Please design a cover for the controller board of a drone's camera gimbal. The board, 42 × 38 × 1.6 mm, lies on 3 mm spacers on a flat plate. Board and plate share 2.5 mm holes at (±17.5, ±15.5) from the centre, and a driver reaches them only from below. Three leads plug in at the middle of the rear edge, 1.3 mm above the board and about 11 mm wide together; a status lamp at the front must be visible. Round posts of 6 mm stand at (±29, ±10), rubber lips 9 mm across rise 1.5 mm from the plate at (±26, ±23), and there is 32 mm of height. It is used outdoors in dry weather, 100 a year.

The cover can also hold the board down. I make it an open-bottomed box, 46 × 42 × 13.4 mm with 1.5 mm walls, which leaves 0.5 mm round the board. Four bosses, 5.2 mm across, come down from the roof and end 4.6 mm above the plate, exactly at the board's top. Tapping screws from below pass plate, spacer and board and bite into 1.7 mm pilot holes, so four screws fix everything. For that the bosses must land before the walls do, so the walls end 0.6 mm above the plate. Sintering can be out by 0.3 mm and the board's thickness by 0.16 mm, so walls that reached down to the plate could land first and leave the board almost 0.5 mm loose. With the gap, at least 0.14 mm stays open under the walls, and the screws always clamp the board.

Bosses inside a thin shell suit sintering in PA12, which needs no draft and no mould for a hundred boxes.

The tight spot is the rubber lips at the corners. A 2.5 mm corner radius just clears them, by about 0.1 mm as drawn; the posts are 3 mm away. Sintering can use up that 0.1 mm, and a corner may then press on a lip, which is soft and gives way. The rear wall has a 20 × 5 mm opening, wide enough for the three leads and their plug. A 2 mm hole in the front shows the lamp. The roof's edges are rounded to 1 mm.

CAD program (CadQuery, mm):

```python
"""Gimbal box."""

import cadquery as cq

TAPPING_PILOT = 1.7
BOX = (46, 42, 14)  # its height is taken from the plate
BOX_GAP = 0.6  # from the plate to the walls, so that the bosses land first
BOX_WALL = 1.5
BOX_INLET = (20, 5)
GIMBAL_BOARD_T = 1.6
GIMBAL_SPACER = 3
BOX_SCREWS = [(a * 17.5, b * 15.5) for a in (1, -1) for b in (1, -1)]


def side_plane(y):
    """Sketch in x and z at this y; it faces -y."""
    return cq.Workplane("XZ", origin=(0, y, 0))


boss_z = GIMBAL_SPACER + GIMBAL_BOARD_T
box = (
    cq.Workplane("XY")
    .workplane(offset=BOX_GAP)
    .rect(*BOX[:2])
    .extrude(BOX[2] - BOX_GAP)
    .edges("|Z")
    .fillet(2.5)
    .faces(">Z")
    .edges()
    .fillet(1)
)
cavity = (
    cq.Workplane("XY")
    .rect(BOX[0] - 2 * BOX_WALL, BOX[1] - 2 * BOX_WALL)
    .extrude(BOX[2] - BOX_WALL)
    .edges("|Z")
    .fillet(1)
)
bosses = (
    cq.Workplane("XY")
    .workplane(offset=boss_z)
    .pushPoints(BOX_SCREWS)
    .circle(2.6)
    .pushPoints(BOX_SCREWS)
    .circle(TAPPING_PILOT / 2)
    .extrude(BOX[2] - BOX_WALL - boss_z)
)
inlet = (  # the three leads plug in from behind
    side_plane(BOX[1] / 2)
    .center(0, boss_z + 1)
    .rect(*BOX_INLET)
    .extrude(BOX_WALL)
    .edges("|Y")
    .fillet(1)
)
window = (  # the status lamp's window
    side_plane(-BOX[1] / 2)
    .center(0, BOX[2] / 2)
    .circle(2 / 2)
    .extrude(-BOX_WALL)
)

result = box.cut(cavity).union(bosses).cut(inlet).cut(window)
```
